A toothed belt pulls a cutting machine's table, and at the near end of the bed its idler pulley needs a mounting that can be shifted outward to tighten the belt. Take the pulley's axis as datum. The bed's stringer is 50 wide, with its top 44 below the axis and a slot for M8 nuts along its middle. The pulley's sleeve bears on a vertical plane 25 inboard of the stringer's centre line and is held by an M12 screw; the belt's middle runs 50 inboard of that centre line. At rated load the belt's two runs together pull with 1,350 N. An M6 draw rod acts 24 below the axis at the outer end; at the same height on the inner end an M6 rubber buffer stops the table, with up to 750 N. Left and right sides of the bed should share one part. Yearly need: 24.

A solid block does all of this, so it is flat 6061 bar sawn to 120 × 80 × 50, the stringer's width. Two 9 mm holes run down through it, 70 apart, for long M8 screws into the stringer's slot; loosened, they let the block slide. The belt tries to tip it by 1,350 × 44 = 59 N m. With 95 from the inner end to the farther screw, that asks about 630 N of the screw. The belt also runs 50 beside the screws, and so twists the block on the stringer by 1,350 × 50 = 68 N m. With the screws 70 apart that is 960 N sideways at each, held by friction. At a friction of 0.15 each screw must clamp with 6.4 kN, or about 7 with the tipping; tightened to 15 N m, an M8 gives about 9.

The pulley's M12 thread is 26 deep, just over two diameters. Both ends have the same M6 thread, 12 deep and 24 below the axis. Either end can then take the rod or the buffer, and one part serves both sides. The block is tumbled and powder-coated.

CAD program (OpenSCAD, mm):

```openscad
// Idler block. The origin lies on the pulley's axis, over the stringer's centre line; x runs along the bed, y up and z inboard along the axis.

$fn = 96;
eps = 0.01;

SIDES = [-1, 1];
PROFILE = 50;
HALF = PROFILE / 2;
// thread size, pitch, tap drill
M6 = [6, 1, 5];
M12 = [12, 1.75, 10.2];
CLEAR_M8 = 9;
POINT = 0.3;  // length of a drill's point, in diameters
ROLLER = 40;
BED_TOP = 350;
TOP_ROLLER_Z = BED_TOP + ROLLER / 2;
BELT_Z = 394;
END_BLOCK = [120, 80];  // length, height
END_BLOCK_SCREW = 35;
END_BLOCK_THREAD = 12;
IDLER_THREAD = 26;
END_BLOCK_Y = BED_TOP - BELT_Z;  // underside

// A through hole, down from the origin.
module drilled(d, depth) {
    translate([0, 0, -depth - eps])
        cylinder(d = d, h = depth + 2 * eps);
}

// A blind tapped hole, down from the origin. Threads are drawn at their major diameter.
module tapped(thread, depth) {
    r = thread[0] / 2;
    d = thread[2];
    drill_depth = depth + 3 * thread[1];
    rotate_extrude()
        polygon([
            [0, eps],
            [r, eps],
            [r, -depth],
            [d / 2, -depth],
            [d / 2, -drill_depth],
            [0, -drill_depth - POINT * d]
        ]);
}

module end_block_holes() {
    for (k = SIDES) {
        translate([k * END_BLOCK_SCREW, END_BLOCK_Y + END_BLOCK[1], 0])
            rotate([-90, 0, 0])
                drilled(CLEAR_M8, END_BLOCK[1]);
        translate([k * END_BLOCK[0] / 2, TOP_ROLLER_Z - BELT_Z, 0])
            rotate([0, k * 90, 0])
                tapped(M6, END_BLOCK_THREAD);
    }
}

difference() {
    translate([-END_BLOCK[0] / 2, END_BLOCK_Y, -HALF])
        cube([END_BLOCK[0], END_BLOCK[1], PROFILE]);
    end_block_holes();
    translate([0, 0, HALF])
        tapped(M12, IDLER_THREAD);
}
```
